Design the ring that sets the height of a monitor arm on its 32 mm aluminium post. Opened, it slides freely; closed by hand, it carries about 110 N of arm and screen, which turn on its top face on a plastic ring between 16.4 and 18.1 mm from the post's axis. The closing parts exist. An M4 eye bolt runs crosswise, 21 mm behind the axis. At one end a cam lever 16 mm high presses inward on a face 15.5 mm from the centre plane, and at the other a knurled nut presses on a matching face. Shutting the lever brings the faces about 0.6 mm closer, and the nut trims this. The shut lever comes to rest on a face 26 mm behind the axis. Quantity: 50,000 a year.

A slit ring with two lugs does this in one piece. I die-cast it in aluminium A380, then bore, drill and slit it.

The bore is 32.2 mm, so it slides on a 32 mm post. Taking up that 0.2 mm shortens the circumference by π × 0.2 = 0.6 mm, which is what the lever gives; the nut adds the grip. The slit is 2 mm wide, so it never closes fully. It is sawn after casting, so its sides are parallel.

The ring is 23 mm high with about 4.9 mm of wall. Its top steps in to a radius of 18.7 mm, just outside the plastic ring that turns on it.

The lugs are 16 mm high like the lever, with flat ends for cam and nut and a flat back where the lever stops. They are drafted up and down from mid-height, where the die parts. The bolt's hole is 4.5 mm.

The model, in OpenSCAD:

```openscad
// Collar.

$fn = 96;

DRAFT = 1;
COLLAR_R = 21;
COLLAR_H = 23;
COLLAR_NECK = 18.7;
COLLAR_BORE = 32.2;
SLIT = 2;
LUG_X = 15.5;
LUG_Y = -26;
LUG_H = 16;
BOLT_Y = -21;
COLLAR_BOLT = 4.5;
machined = true;

top = COLLAR_H / 2;

// Arc of radius r that rounds the convex corner b of a counterclockwise path a, b, c
function fillet(a, b, c, r, steps = 16) =
    let (
        a0 = atan2(b.y - a.y, b.x - a.x) - 90,
        a1 = atan2(c.y - b.y, c.x - b.x) - 90,
        mid = (a0 + a1) / 2,
        centre = b - r / cos((a1 - a0) / 2) * [cos(mid), sin(mid)]
    )
    [for (i = [0:steps])
        let (t = a0 + (a1 - a0) * i / steps)
        centre + r * [cos(t), sin(t)]];

module profile() {
    foot = [COLLAR_R, 0];
    shoulder = [COLLAR_R - 0.2, top - 2.5];
    neck = [COLLAR_NECK + 0.3, top - 2];
    polygon(concat(
        [[0, 0], foot],
        fillet(foot, shoulder, neck, 0.8),
        [neck, [COLLAR_NECK, top], [0, top]]
    ));
}

module ring() {
    rotate_extrude() profile();
}

// Drafted upper half of the lug; its back end is buried in the ring
module lug() {
    r = 1;
    h = LUG_H / 2;
    hull()
        for (x = [-1, 1] * (LUG_X - r), y = [LUG_Y + r, 0])
            translate([x, y, 0])
                cylinder(r1 = r, r2 = r - h * tan(DRAFT), h = h);
}

module collar() {
    difference() {
        for (m = [0, 1])
            mirror([0, 0, m]) {
                ring();
                lug();
            }

        if (machined) {
            // bore
            cylinder(d = COLLAR_BORE, h = 2 * COLLAR_H, center = true);
            // slit
            translate([0, LUG_Y, 0])
                cube([SLIT, -LUG_Y, 2 * COLLAR_H], center = true);
            // bolt
            translate([0, BOLT_Y, 0])
                rotate([0, 90, 0])
                    cylinder(d = COLLAR_BOLT, h = 2 * (LUG_X + 1), center = true);
        }
    }
}

collar();
```
